A plastic wheel, 430 mm across and 2.8 kg, lifts chocolate out of a tank. This shaft carries it and joins it to its gearbox. All positions run along the axis from the bearing housing's gearbox face, positive toward the wheel.

- Gearbox: hollow shaft, bore 14, 5 mm key, from -60.5 to 2.5.
- Two 6002 bearings (15 bore, 9 wide) starting at 2.5 and 42, with a loose sleeve between their inner rings. The housing holds the second one both ways.
- Seal lip for 20 mm between 59 and 66, then a wall with a 24 mm hole up to 68.
- Wheel: 20 thick, bore 20, back face at 100, with two 6.2 holes 17 either side of the axis. It comes off by hand, held by one M8 screw with 15 mm of thread.

Drive is 13 N m at 45 rpm, with 60 N at the rim. The wheel end is splashed with chocolate and washed. Quantity: 40 a year.

I turn it from 304 bar, with all seats in one chucking so that they run true.

The hollow shaft, both inner rings and their sleeve are clamped as one stack. A shoulder at 51 stops the second inner ring. At the far end an M8 stud takes a nut and washer, and the 14 mm seat stops 1 mm inside the hollow shaft, so the washer presses on the hub and not on my shaft.

The bearing seats are 15.01 mm, and the seal runs on 20 mm. A 46 mm flange gives the wheel a square face at 100; a 19.9 mm spigot centres it, ending 0.5 mm short of its outer face so that the screw clamps plastic. Two reamed holes in the flange hold 6 mm dowels that drive the wheel: 13,000 / 34 = 380 N each.

Even if only the 11 mm left under the keyway counts, torsion is about 50 MPa. The wheel's overhang bends the 15 mm seat by about 17 MPa.

The part in OpenSCAD (millimetres):

```openscad
// Wheel shaft.

$fn = 96;
eps = 0.01;

SHEET = 2;
TAPPED = 20;  // depth of a blind M8 tapped hole
RELIEF = [6.2, 2];  // an M8 thread's undercut: diameter, width
DOWEL_GRIP = 0.02;
CAB_X = 180;
WALL_BACK = CAB_X - SHEET;
WHEEL_X = 212;
WHEEL_T = 20;
WHEEL_PINS = [[-17, 0], [17, 0]];
WHEEL_PIN_D = 6;
WHEEL_FLANGE_D = 46;
WHEEL_STUD_L = 17;
HOUSING_L = 66;
HOUSING_X = WALL_BACK - HOUSING_L;
WORM_HALF = 29;  // worm box 030: from its middle to a side face
WORM_HUB = 63;  // its hollow shaft
WORM_SPIGOT = WORM_HUB / 2 - WORM_HALF;  // flush with the shaft's end
BEARING_Z = [WORM_SPIGOT, 42];
BEARING_W = 9;
SHAFT_SEAT = 15.01;

WHEEL_SEAT = WHEEL_X - HOUSING_X;
SHAFT_END = WORM_SPIGOT - WORM_HUB;

shoulder = BEARING_Z[1] + BEARING_W;
tip = WHEEL_SEAT + WHEEL_T - 0.5;

module bore(d, start, end, spots = [[0, 0]]) {
    for (p = spots)
        translate([p[0], p[1], start])
            cylinder(d = d, h = end - start);
}

// A round-ended slot between two centres.
module slot(start, end, width) {
    hull()
        for (p = [start, end])
            translate(p) circle(d = width);
}

// A body of revolution about z, through [diameter, z] points.
module turned(points) {
    rotate_extrude()
        polygon([for (p = points) [p[0] / 2, p[1]]]);
}

// The outline of a threaded end under z = 0, with its chamfer and undercut.
function stud(d, length, root, relief) = [
    [0, -length], [root, -length], [d, (d - root) / 2 - length],
    [d, -relief], [root, -relief], [root, 0]
];

// The rounded inner corner between a shaft of diameter d and a flange above it.
function corner(d, z, r) = [
    for (a = [180:-5:90]) [d + 2 * r * (1 + cos(a)), z - r + r * sin(a)]
];

difference() {
    turned(concat(
        [for (p = stud(8, WHEEL_STUD_L, RELIEF[0], RELIEF[1])) [p[0], SHAFT_END + 1 + p[1]]],
        [
            [13, SHAFT_END + 1], [13.98, SHAFT_END + 2],
            [13.98, BEARING_Z[0] + 0.5], [SHAFT_SEAT, BEARING_Z[0] + 1.5],
            [SHAFT_SEAT, shoulder], [19, shoulder], [20, shoulder + 1.5]
        ],
        corner(20, WHEEL_SEAT - 8, 1),
        [
            [WHEEL_FLANGE_D, WHEEL_SEAT - 8], [WHEEL_FLANGE_D, WHEEL_SEAT],
            [19.9, WHEEL_SEAT], [19.9, tip - 1], [18, tip], [0, tip]
        ]
    ));

    // DIN 6885 key 5 x 5
    translate([0, 8, 0])
        rotate([90, 0, 0])
            linear_extrude(4)
                slot([0, -42], [0, -12], 5);

    bore(8, tip - TAPPED, tip + eps);
    bore(WHEEL_PIN_D - DOWEL_GRIP, WHEEL_SEAT - 8 - eps, WHEEL_SEAT + eps, WHEEL_PINS);
}
```
